- Carries the rubber-like buffer that ends the swing of a robot's elbow. The link arm's flank runs into the buffer from the side.
- The buffer is a polyurethane ring: 76 mm outside, 30 mm bore, 42 mm long. It lies on the housing's face and must not creep off.
- The aluminium housing has a socket of 30 mm bore, 40 mm deep from that face, with an M10 thread in its floor.
- Worst case: a full-speed run squeezes the buffer by 10 mm, with 30 kN across the pin, 24 mm from the housing's face. The pin must stay straight.
- Nothing may stand proud of its end to catch the cable conduit that swings past.
- One per robot, 150 a year; oil mist.

Here the buffer takes the energy and the pin must not yield. 30 kN at 24 mm from the face is 720 N m. The section at the face is 30 mm with an 11 mm hole, which gives 277 MPa. S355 would hold that with a factor of only about 1.2, and the force climbs fast once the buffer is squeezed further; 42CrMo4 leaves much more.

The shank fills the socket's 40 mm and goes on through the buffer. A head 44 mm across and 4 mm thick overlaps the buffer's bore by 7 mm all round and keeps it on.

One long M10 screw through the middle pulls the pin to the socket's floor. Its head sits in a 17 mm recess, 16 mm deep, so it ends 6 mm below the pin's face.

Everything is round about one axis, so it is turned in two chuckings: shank and screw hole, then head and recess. It is blackened.

CAD program (OpenSCAD, mm):

```openscad
// J3 stop pin.

$fn = 96;

PLAY = 0.03;  // off a spigot's diameter
CLEAR_10 = 11;

STOP_PIN_D = 30;
J3_BUFFER = [76, STOP_PIN_D, 42];
J3_SOCKET = 40;
J3_PIN_HEAD = [44, 4];

STOP_PIN_R = (STOP_PIN_D - PLAY) / 2;
J3_PIN_TOP = J3_BUFFER[2] + J3_PIN_HEAD[1];
J3_PIN_SEAT = 30;
J3_PIN_BORE_R = 8.5;
END_CHAMFER = 1;
HEAD_CHAMFER = 0.5;

// A turned section of (r, z) points.
J3_STOP_PIN = [
    [CLEAR_10 / 2, -J3_SOCKET],
    [STOP_PIN_R - END_CHAMFER, -J3_SOCKET],
    [STOP_PIN_R, -J3_SOCKET + END_CHAMFER],
    [STOP_PIN_R, J3_BUFFER[2]],
    [J3_PIN_HEAD[0] / 2, J3_BUFFER[2]],
    [J3_PIN_HEAD[0] / 2, J3_PIN_TOP - HEAD_CHAMFER],
    [J3_PIN_HEAD[0] / 2 - HEAD_CHAMFER, J3_PIN_TOP],
    [J3_PIN_BORE_R + HEAD_CHAMFER, J3_PIN_TOP],
    [J3_PIN_BORE_R, J3_PIN_TOP - HEAD_CHAMFER],
    [J3_PIN_BORE_R, J3_PIN_SEAT],
    [CLEAR_10 / 2, J3_PIN_SEAT]
];

module pin() {
    rotate_extrude()
        polygon(J3_STOP_PIN);
}

pin();
```
